The robot's lifting screw is turned by a large gear, and this pinion drives that gear from a gearbox whose shaft points down. 300 a year.

Take the collar on the gearbox shaft as zero and measure downward. The shaft is 16 mm across and ends at 30 mm. It has a 5 × 5 × 25 mm key and an M5 thread in its end for a screw and a 22 mm washer. The gearbox's mounting plate surrounds the shaft down to 7.7 mm, with a 40 mm bore.

The gear has 100 teeth of module 2.5, 20° pressure angle, between 11.5 and 30.5 mm. Its axis is 150 mm away, and this distance can be adjusted slightly at assembly.

Lifting the worst load takes 14 N·m at 300 rpm; the gearbox can give 25. The drive runs in both directions, many times a day, with little grease.

A centre distance of 150 mm with a 100-tooth gear of module 2.5 leaves 20 teeth on a 50 mm pitch circle. At the gearbox's full 25 N·m, the teeth push with 25 / 0.025 = 1 kN.

The pinion's teeth run more often than the gear's, so they get the harder surface: 16MnCr5, hobbed soft and then case hardened. Each tooth is thinned by 0.25 mm to leave backlash.

The teeth are 55 mm across the tips and cannot enter the mounting plate's 40 mm bore. A hub 30 mm across and 10.5 mm long reaches through it, so the teeth start 2.8 mm below the plate. They are 22 mm wide and overlap the gear by 1 mm above and 2 mm below.

That makes the pinion 32.5 mm long, 2.5 mm more than the shaft. The end washer therefore clamps the pinion against the collar and not the shaft's end. The keyway is broached, and the bore is ground after hardening.

CAD program (build123d, mm):

```python
"""Lift pinion, drawn upside down: z = 0 is the hub's end at the collar, and z runs down the shaft."""

import math
from collections import namedtuple
from build123d import *

def cosd(angle):
    return math.cos(math.radians(angle))


SIDES = (1, -1)  # the two flanks of a tooth
LEAD_IN = 0.5
Gearbox = namedtuple("Gearbox", "width height input pilot pcd screw shaft collar end key")
LIFT_FRAME = Gearbox(60, 78, 42, 40, 52, 5, 16, 5, 35, (5, 25))
LIFT_MODULE = 2.5
LIFT_TEETH = 20
PINION_W, HUB_WALL, LIFT_HUB, BACKLASH = 22, 7, 10.5, 0.25


def slab(x0, x1, y0, y1, z0, z1):
    return Solid.make_box(x1 - x0, y1 - y0, z1 - z0, Plane((x0, y0, z0)))


def turned(profile):
    """A solid of revolution about z, from (radius, z) points."""
    return Solid.revolve(Face(Wire.make_polygon([(r, 0, z) for r, z in profile])), 360, Axis.Z)


def gear_face(module, teeth):
    """Involute teeth of 20 degrees; the first one points along x."""
    pitch = module * teeth / 2
    base, tip, root = pitch * cosd(20), pitch + module, pitch - 1.25 * module
    involute = lambda r: math.tan(a := math.acos(min(base / r, 1))) - a
    half = lambda r: (math.pi * module / 2 - BACKLASH) / (2 * pitch) + involute(pitch) - involute(r)
    start, edges = max(base, root), []
    for k in range(teeth):
        at = lambda r, side, k=k: Vector(r, 0).rotate(Axis.Z, 360 * k / teeth + side * math.degrees(half(r)))
        for side in SIDES:
            edges.append(Edge.make_three_point_arc(*(at(r, side) for r in (start, (start + tip) / 2, tip))))
            if start > root:
                edges.append(Edge.make_line(at(root, side), at(start, side)))
        edges += [Edge.make_line(at(tip, -1), at(tip, 1)), Edge.make_line(at(root, 1), at(root, -1, k + 1))]
    face = Face(Wire(edges))
    return face if face.normal_at().Z > 0 else -face


def keyway_to(box):
    """The hub's keyway, from the axis, to DIN 6885."""
    return (box.shaft + box.key[0]) / 2 - 0.2


module = LIFT_MODULE
teeth = LIFT_TEETH
hub = LIFT_HUB
box = LIFT_FRAME

r, long = box.shaft / 2, hub + PINION_W
with BuildPart(mode=Mode.PRIVATE) as part:
    extrude(Pos(0, 0, hub) * gear_face(module, teeth), PINION_W)
    add(turned([(0, 0), (r + HUB_WALL - LEAD_IN, 0), (r + HUB_WALL, LEAD_IN), (r + HUB_WALL, hub), (0, hub)]))
    add(turned([(0, 0), (r + LEAD_IN, 0), (r, LEAD_IN), (r, long - LEAD_IN), (r + LEAD_IN, long), (0, long)]), mode=Mode.SUBTRACT)
    add(slab(0, keyway_to(box), -box.key[0] / 2, box.key[0] / 2, 0, long), mode=Mode.SUBTRACT)

result = part.part
```
